This is the lower half of a slide-in battery for a small drone; a lid closes it 11.2 mm above its underside, with a latch on top and, underneath, a 0.3 mm weld ridge, 0.8 mm locating tongues ahead of and behind the cell, and a 3 mm tab that closes the front wall above the socket. Distances run from the front face and the mid-plane. The drone's bay is 22.8 mm wide at its narrowest, with rails under the battery 10.5 mm each side and end stops 7.1 to 8.0 mm each side. The tail follows a 50 mm radius that ends 57.5 mm back. Inside go a pouch cell, 20 x 48 x 9 mm on a 0.3 mm pad, which needs room to swell, and an upright protection board, 19.6 x 8.4 x 0.8 mm. A socket on the board's front, 7.4 mm wide, 3.8 mm high and 3.8 mm deep, is centred 6.2 mm up and flush with the front face. Customers push the battery in by hand, often crookedly, and drop it from 1 m. It must stay shut for air transport. Output is 200,000 a year.

The cell takes 20 mm of a 22.8 mm bay, so the side walls can only be 1 mm. The case is 22.4 mm wide at the rim and narrows downward by 0.6 degrees for the mould. The front wall, which meets the stops, is 1.2 mm. With a 1 mm floor and the 0.3 mm pad, 0.9 mm stays free over the cell for swelling.

I choose ABS because it moulds thin and welds well ultrasonically. The flat rim takes an ABS lid, and a welded joint gives a customer nothing to open. Whether it survives the fall is to be tested.

Everything drops in from above. The board stands in a 0.9 mm slot between two pairs of ribs that hold only its edges. A notch in the front wall, 7.5 mm wide and open at the top, lets the socket down to its place. Chamfers of 0.7 mm round the nose guide a crooked battery into the bay.

CAD program (CadQuery, mm):

```python
"""Battery case. Its front face is at y = -14.5, its underside at z = 17.8 and its mid-plane at x = 0; y runs toward the tail."""

import math
import cadquery as cq

THIN = 1.0
THICK = 1.2
DRAFT = 1.0
RIB_DRAFT = 0.6
FIT = 0.05
FAR = 60  # reach of a cut that runs right through
TAIL_Y, TAIL_R = 43, 50
PACK_HALF, PACK_Y, PACK_Z, PACK_LEAD_IN = 11.2, -14.5, (17.8, 30.1), 0.7  # leaves 0.9 over the cell for it to swell
LID_T = 1.1
LID_Z = PACK_Z[1] - LID_T
PLUG_Z = 24
SOCKET = (7.4, 3.8, 3.8)
BOARD_T = 0.8
GUARD, GUARD_Y = (19.6, 8.4), PACK_Y + SOCKET[1] + BOARD_T  # protection board


def tan(degrees):
    return math.tan(math.radians(degrees))


def block(x0, x1, y0, y1, z0, z1):
    """A drafted block. It has its true size at z0 and narrows toward z1."""
    return (
        cq.Workplane("XY", origin=((x0 + x1) / 2, (y0 + y1) / 2, z0))
        .rect(x1 - x0, y1 - y0)
        .extrude(z1 - z0, taper=RIB_DRAFT)
    )


def pack_body(bottom, wall=0, front=0):
    """The pack's outline below the lid, moved inward by the wall and front thicknesses, with its round tail."""
    depth = LID_Z - bottom
    radius = TAIL_R - 0.3 - wall
    tail = cq.Solid.makeCone(
        radius - depth * tan(DRAFT), radius, depth, cq.Vector(0, TAIL_Y - TAIL_R, bottom)
    )
    half = PACK_HALF - wall
    return block(-half, half, PACK_Y + front, FAR, LID_Z, bottom).intersect(cq.Workplane(obj=tail))


def socket_notch():
    x0, z0 = SOCKET[0] / 2 + FIT, PLUG_Z - SOCKET[2] / 2 - FIT
    x1, z1 = SOCKET[0] / 2 + 0.2, LID_Z + 1
    return (
        cq.Workplane("XZ", origin=(0, PACK_Y + 2, 0))
        .polyline([(x0, z0), (x1, z1), (-x1, z1), (-x0, z0)])
        .close()
        .extrude(FAR)
    )


def lower_lead_in():
    """Chamfer under the pack's nose."""
    c, y, z = PACK_LEAD_IN + 1, PACK_Y - 1, PACK_Z[0]
    return (
        cq.Workplane("YZ")
        .polyline([(y, z + c), (y, z - 1), (y + 1 + c, z - 1)])
        .close()
        .extrude(FAR, both=True)
    )


def side_lead_ins():
    """Drafted chamfers at the sides of the pack's nose, true to size at the lid."""
    height = LID_Z - PACK_Z[0]
    c, y = PACK_LEAD_IN + 1 + math.sqrt(2) * height * tan(RIB_DRAFT), PACK_Y - 1
    return (
        cq.Workplane("XY", origin=(0, 0, PACK_Z[0]))
        .polyline([(PACK_HALF - c, y), (PACK_HALF + 1, y), (PACK_HALF + 1, y + 1 + c)])
        .close()
        .extrude(height, taper=RIB_DRAFT)
        .mirror("YZ", union=True)
    )


floor = PACK_Z[0] + THIN
case = (
    pack_body(PACK_Z[0])
    .faces("<Z")
    .edges()
    .chamfer(0.4)
    .cut(pack_body(floor, THIN, THICK))
    .cut(socket_notch())
    .cut(lower_lead_in())
    .cut(side_lead_ins())
)
for y in (GUARD_Y - BOARD_T - FIT - THICK, GUARD_Y + FIT):  # the protection board stands between these
    rib = block(GUARD[0] / 2 - 0.9, PACK_HALF - THIN / 2, y, y + THICK, floor - FIT, LID_Z - 1)
    case = case.union(rib).union(rib.mirror("YZ"))

result = case
```
